This cap closes the open end of a 32 mm air cylinder and rests outward against a retaining ring, whose lugs leave a free circle of about 22 mm. From the ring's inner face, the top of a 31.6 mm piston lies 28 mm down at rest and must be stopped after rising 8 mm. Between piston and cap works a spring, 28 mm outside, 131 N at rest and 165 N when compressed to 18.8 mm. A 5.97 mm rod passes through the middle in a bought bush, 8 mm outside and 4 mm long. Air at 7 bar under the piston loads the cap with up to 529 N, and the spring's room has to breathe.

A single cup turned from 6061 does three jobs: spring seat, piston stop and rod guide. Its skirt is 20 mm long, so the piston stops after exactly 8 mm, and the spring lies inside it in a 29 mm pocket.

The 31.9 mm outside locates the cap in the bore. It is cut in the same chucking as the bush's 8 mm seat, which keeps the rod in line with the piston.

The end wall is 1.2 mm thick, too thin to hold the bush, so a 13 mm boss rises through the retaining ring and gives the bush its full 4 mm. A 2.5 mm vent at 9.5 mm radius opens between the boss and the ring's lugs.

At 7 bar the piston presses on the skirt with 529 - 165 = 364 N. The chamfered edge still offers 89 mm², so the stress is about 4 MPa.

The part in FreeCAD (millimetres):

```python
"""Cylinder cap. A cup round the spring; its skirt stops the piston, and its boss guides the rod.

z = 0 is the skirt's edge and z points outward, so the retaining ring's inner face is at z = 20.
Sizes that end in _AT are stations along the cylinder's axis, counted outward from a point beyond this part.
"""

import FreeCAD as App
import Part
from FreeCAD import Vector

STROKE = 8
EDGE = 0.5
VENT_W = 2.5
CLIP_AT = 68
PISTON_AT = 35
PISTON_T = 5
CAP_D, CAP_POCKET_D, CAP_WALL, CAP_BOSS_D, CAP_VENT_R = 31.9, 29, 1.2, 13, 9.5
ROD_BUSH_D = 8
ROD_BUSH_L = 4
SPRING_AT = PISTON_AT + PISTON_T
CAP_AT = SPRING_AT + STROKE
CAP_L = CLIP_AT - CAP_AT
CAP_H = CAP_L - CAP_WALL + ROD_BUSH_L


def disc(d, z0, z1):
    """A round step or bore from z0 to z1."""
    return Part.makeCylinder(d / 2, z1 - z0, Vector(0, 0, z0))


def rim(part, d, z):
    """The round edge of that diameter at that height."""
    return [e for e in part.Edges if isinstance(e.Curve, Part.Circle) and abs(2 * e.Curve.Radius - d) < 0.001 and abs(e.Curve.Center.z - z) < 0.001]


cap = disc(CAP_D, 0, CAP_L).fuse(disc(CAP_BOSS_D, CAP_L, CAP_H))
cap = cap.cut(disc(CAP_POCKET_D, 0, CAP_L - CAP_WALL))
cap = cap.cut(disc(ROD_BUSH_D, 0, CAP_H)).removeSplitter()
cap = cap.makeChamfer(EDGE, rim(cap, CAP_D, 0) + rim(cap, ROD_BUSH_D, CAP_H))
# the spring's room breathes here
cap = cap.cut(Part.makeCylinder(VENT_W / 2, CAP_H, Vector(CAP_VENT_R, 0, 0)))

result = cap
Part.show(result)
```
